A suction nozzle rolls over paving on castors. Something must close the gap between its rigid wall and the ground at the sides and rear, yet pass over bumps.

- Follow the wall's outside. From each front end it runs 118 mm straight back, then 257 mm slanting inward, and 124 mm across the rear. Its front ends are 542 apart, measured outside, and its bends have an outside radius of 10.
- The wall is 4 thick, and its lower edge is 35 above the road.
- Leave 5 to 10 mm over the road, so that the part doesn't drag all day.
- Use the wall's six 5.5 holes, 48 above the road: one on each side, 35 from the front end, and two on each slant, 51 from its ends.
- Bend over stones and kerb edges and come back.
- Resist grit, water and sun. A hirer's mechanic must be able to change it.
- 150 a year, plus spares.

Grit wears this part out, so it should be cheap and quick to replace. I use natural rubber for its wear resistance. Sun ages it, which I accept in a part that is changed often. It is knife-cut as one flat strip from 4 mm sheet, so it needs no mould.

The strip is 52 high. It hangs 29 mm below the rigid wall, free to bend, and stops 6 mm above the road. It wraps the outside of the wall in one length, about 880 mm, so there is no joint at the corners for air to enter.

The six 5.5 holes lie 10 mm below the upper edge, which leaves 7 mm of rubber above each. M5 screws with large washers clamp it, so the load spreads and the holes don't tear.

The model, in CadQuery:

```python
"""Nozzle skirt."""

import cadquery as cq

NOZZLE_PLAN = [(271, -308), (271, -190), (62, -40)]
NOZZLE_T = 4
RUBBER_T = 4
SIDE_GAP = 6
SKIRT_SCREW_Z = 48

HEIGHT = SKIRT_SCREW_Z + 10 - SIDE_GAP
INNER_R = 2 * NOZZLE_T + 2
FRONT_Y = NOZZLE_PLAN[0][1]

# The nozzle wall's outside, from one front end round the rear to the other
nozzle_line = NOZZLE_PLAN + [(-x, y) for x, y in reversed(NOZZLE_PLAN)]


def skirt_screw_places():
    """On the nozzle wall's outside, Z outward."""
    line = [cq.Vector(x, y, SKIRT_SCREW_Z) for x, y in nozzle_line]
    spots = ((0.3,), (0.2, 0.8), (), (0.2, 0.8), (0.7,))
    return [
        cq.Plane(origin=a + (b - a) * f, xDir=(0, 0, 1), normal=(b - a).cross(cq.Vector(0, 0, 1)))
        for a, b, fractions in zip(line, line[1:], spots)
        for f in fractions
    ]


# The space inside the skirt
core = (
    cq.Workplane("XY", origin=(0, 0, SIDE_GAP))
    .polyline(nozzle_line)
    .close()
    .extrude(HEIGHT)
    .edges("|Z and (not <Y)")
    .fillet(INNER_R)
)

# Open at the front
front = cq.Workplane("XY").box(600, 20, 200).translate((0, FRONT_Y - 10, 0))

skirt = (
    cq.Workplane("XY", origin=(0, 0, SIDE_GAP))
    .polyline(nozzle_line)
    .close()
    .offset2D(RUBBER_T, "intersection")
    .extrude(HEIGHT)
    .edges("|Z and (not <Y)")
    .fillet(INNER_R + RUBBER_T)
    .cut(core)
    .cut(front)
)

for place in skirt_screw_places():
    skirt = skirt.cut(cq.Workplane(place).circle(5.5 / 2).extrude(10, both=True))

result = skirt
```
